- Sets the thigh length of an exoskeleton: it locks a sliding bar inside a sleeve, in steps of 20 mm. A therapist works it by hand, without tools.
- Datum: the sleeve's outer face, outward positive.
- A threaded boss in the sleeve has its flat top at +3 mm. Its M6 thread runs to −9, followed by a plain 5 mm bore to −16.5.
- The bar's edge is at −17.05 mm. Its holes are 5 mm across and reach to −23.5.
- Load along the thigh: 1,285 N, should the wearer's whole weight come onto the frame.
- Another screw takes up the play.
- The bar may stand about 1 mm off a step when the pin goes in.
- Handled daily, with sweat. 40 a year.

The pin works in shear right where it leaves the boss, so I want a plain shank there, not a thread. It is turned from stainless 303 in one piece with its head.

The shank is 4.92 mm, which fits the boss's plain bore and the bar's holes alike. The boss holds it to within 0.55 mm of the bar, so it hardly bends. At 1,285 N it is sheared by 1,285 / 19 = 68 MPa.

It enters the bar by 5.45 mm. The last 1.8 mm is a cone that ends at 2.8 mm diameter, so the tip still finds a hole that is 1 mm off and draws the bar into place.

The M6 thread sits only near the head, where the boss has its own. Five to six turns free the bar.

The head, 10 mm across and 5.5 long, tightens on the boss's flat top. The therapist feels it seat, and if it stands off, the pin is not in a hole. A smooth head would slip in a sweaty hand, so this one has a straight knurl of 0.8 mm pitch, 0.3 mm deep. The knurl stops 1 mm short of the boss, so that the seat stays smooth.

CAD program (build123d, mm):

```python
"""Lock pin. Its coned tip finds one of the holes in the slider's front edge, and its head tightens on the boss."""

import math
from build123d import *

PITCH = {2.5: 0.45, 3: 0.5, 4: 0.7, 5: 0.8, 6: 1, 8: 1, 10: 1, 12: 1, 16: 1}
LAP_HALF = 28
SLEEVE_W = 90
LOCK_DEPTH = 5.5
LOCK_FLANGE = 3
PIN_THREAD = 6
ADD = Mode.ADD


def rounded(before, corner, after, r):
    """Start, middle and end of the arc that rounds a corner."""
    a, b = (before - corner).normalized(), (after - corner).normalized()
    half = math.radians(a.get_angle(b)) / 2
    if not r or half > 1.5707:
        return corner, corner, corner
    return corner + a * (r / math.tan(half)), corner + (a + b).normalized() * (r / math.sin(half) - r), corner + b * (r / math.tan(half))


def outline(corners):
    """A polygon; a corner's third number is its radius."""
    area = sum(a[0] * b[1] - b[0] * a[1] for a, b in zip(corners, corners[1:] + corners[:1]))
    corners = corners[:: 1 if area > 0 else -1]
    spots = [Vector(c[:2]) for c in corners]
    turns = [rounded(spots[k - 1], spots[k], spots[(k + 1) % len(spots)], sum(c[2:])) for k, c in enumerate(corners)]
    edges = []
    for (start, middle, end), after in zip(turns, turns[1:] + turns[:1]):
        if start != end:
            edges.append(Edge.make_three_point_arc(start, middle, end))
        if end != after[0]:
            edges.append(Edge.make_line(end, after[0]))
    return Sketch([Face(Wire(edges))])


def round_body(profile):
    """A body of revolution about Z through (r, z) corners."""
    with BuildPart() as body:
        revolve(Plane.XZ * outline(profile), Axis.Z)
    return body.part


def turned(profile, mode=ADD, at=((0, 0),), on=Plane.XY):
    body = round_body(profile)
    add([on.location * Pos(x, y) * body for x, y in at], mode=mode)


THUMB_THREAD = 10
m = PIN_THREAD
tip = LAP_HALF - LOCK_DEPTH - SLEEVE_W / 2
z = LOCK_FLANGE
cone = 1.8
knurl = 0.8  # its pitch round the head

r, relief = (m - PITCH[m]) / 2 - 0.04, m / 2 - 0.7 * PITCH[m]
with BuildPart() as screw:
    turned([(0, tip), (r - 0.6 * cone, tip), (r, tip + cone), (r, z - THUMB_THREAD - 0.6), (m / 2, z - THUMB_THREAD), (m / 2, z - 2), (relief, z - 2), (relief, z), (5, z), (5, z + 5), (4.5, z + 5.5), (0, z + 5.5)])
    with Locations((0, 0, z + 3.5)), PolarLocations(5.05, round(10 * math.pi / knurl)):
        Box(0.5, 0.5, 5, rotation=(0, 0, 45), mode=Mode.SUBTRACT)  # the knurl's grooves, which start 1 mm above the seat

result = screw.part
```
